Two of these discs do the slow reduction in a robot joint reducer, half a turn apart. Please make them one design; that's 10,000 a year.

From the carrier's centre: forty fixed 6 mm pins stand on a 128 mm circle, in grooves with 0.004 mm of play. Two cranks at 36 mm either side swing the disc by 1.3 mm. For each turn of the cranks in the carrier, disc and carrier must creep one-fortieth of a turn the other way. Each crank's 27 mm throw carries 6.5 mm rollers that run directly on the disc. Two posts, square to the crank line, span radius 30 to 52 and 72 degrees with 6 mm corners. A pinion with a 23 mm tip passes through the middle.

Both discs share 24 mm of axial room. Each carries 206 Nm in service and 1,029 Nm at worst. We can't grind profiles, and assemblers must be able to tell the two positions apart.

Forty pins call for 39 lobes. Since rollers run in the bores, the disc is 100Cr6 hardened through. The lobes are finish-milled from a forged blank in the same set-up as windows and bores, then press-quenched, because no grinder here can follow them. The faces are ground afterwards, and the bores ground true to the lobes. What the quench distorts in the profile stays, and costs about 1 arcmin at the output.

The profile is relieved to leave 0.03 mm at tips and roots but only 0.003 mm on the working flanks.

At 11.8 mm thick, two discs leave 0.4 mm of end play. The bores are 27 + 2 x 6.5 = 40 mm, with 3.7 mm of rim at the thinnest lobe root. Windows are cut 2 mm larger than the posts all round, which leaves 2 - 1.3 = 0.7 mm as the disc orbits, and a 27 mm centre hole still clears the pinion tip by 0.7 mm too. A 5 mm timing hole shows which way each disc faces.

The model, in CadQuery:

```python
"""Cycloid disc. Both discs are this piece, half a turn apart: their timing holes stand opposite each other.

The origin is the disc's own centre, on one face; it orbits 1.3 mm from the carrier's centre. The cranks lie along x, the posts along y.
"""

import math
import cadquery as cq

CRANK_R = 36
PINS = 40
PIN_D = 6
PIN_CIRCLE_R = 64
LOBES = PINS - 1
THROW = 1.3
EQUIDISTANT_RELIEF, RADIAL_RELIEF = -0.04, -0.07  # with the grooves' play, 0.03 of gap at tips and roots and 0.003 on the flanks
DISC_T = 11.8
DISC_EDGE = 0.3
DISC_MARK_R, DISC_MARK_ANGLE, DISC_MARK_D = 21, 60, 5  # timing hole
PASSAGE_D = 27  # the pinion's way through the discs
WINDOW_PLAY = 2  # round the posts: the throw and 0.7
THROW_D = 27
ROLLER_D = 6.5
DISC_BORE_D = THROW_D + 2 * ROLLER_D
POST_R0 = 30
POST_R1 = 52
POST_ANGLE = 72
POST_CORNER_R = 6


def polar(radius, angle):
    return radius * math.cos(math.radians(angle)), radius * math.sin(math.radians(angle))


CRANK_SPOTS = [(CRANK_R, 0), (-CRANK_R, 0)]
DISC_MARK_SPOT = polar(DISC_MARK_R, DISC_MARK_ANGLE)


def turned(corners):
    """A turned body to add or cut. Corners are (r, z)."""
    return cq.Workplane("XZ").polyline(corners).close().revolve(360, (0, 0, 0), (0, 1, 0))


def cycloid(t):
    """A point of the disc's outline; t runs from 0 to 1 over a lobe, root to root."""
    radius, a = PIN_CIRCLE_R + RADIAL_RELIEF, 2 * math.pi * t / LOBES
    centre = cq.Vector(radius * math.cos(a) - THROW * math.cos(PINS * a), radius * math.sin(a) - THROW * math.sin(PINS * a))
    along = cq.Vector(THROW * PINS * math.sin(PINS * a) - radius * math.sin(a), radius * math.cos(a) - THROW * PINS * math.cos(PINS * a)).normalized()
    return centre + cq.Vector(-along.y, along.x) * (PIN_D / 2 + EQUIDISTANT_RELIEF)


def post_window(grown):
    """The post on +y, grown all round into its window in the disc."""
    apex_y = -grown / math.sin(math.radians(POST_ANGLE / 2))
    wedge = (
        cq.Workplane()
        .polyline([(0, 0), polar(2 * POST_R1, 90 - POST_ANGLE / 2), polar(2 * POST_R1, 90 + POST_ANGLE / 2)])
        .close()
        .extrude(DISC_T)
        .translate((0, apex_y, 0))
    )
    return (
        cq.Workplane()
        .circle(POST_R1 + grown)
        .circle(POST_R0 - grown)
        .extrude(DISC_T)
        .intersect(wedge)
        .edges("|Z")
        .fillet(POST_CORNER_R + grown)
    )


# As drawn, the unit's lost motion is 0.7 arcmin. The lobes are finish-milled and press-quenched instead of profile-ground, which adds about 1
steps = [0.5 - 0.5 * math.cos(math.pi * k / 24) for k in range(25)]
outline = cq.Workplane()
for lobe in range(LOBES):
    outline = outline.spline([cycloid(lobe + t) for t in steps])
disc = (
    outline.close()
    .moveTo(0, 0)
    .circle(PASSAGE_D / 2)
    .moveTo(*DISC_MARK_SPOT)
    .circle(DISC_MARK_D / 2)
    .extrude(DISC_T)
)

window = post_window(WINDOW_PLAY)
disc = disc.cut(window).cut(window.rotate((0, 0, 0), (0, 0, 1), 180))

r = DISC_BORE_D / 2
bore = turned([(0, 0), (r + DISC_EDGE, 0), (r, DISC_EDGE), (r, DISC_T - DISC_EDGE), (r + DISC_EDGE, DISC_T), (0, DISC_T)])
for x, y in CRANK_SPOTS:
    disc = disc.cut(bore.translate((x, y, 0)))

result = disc
```
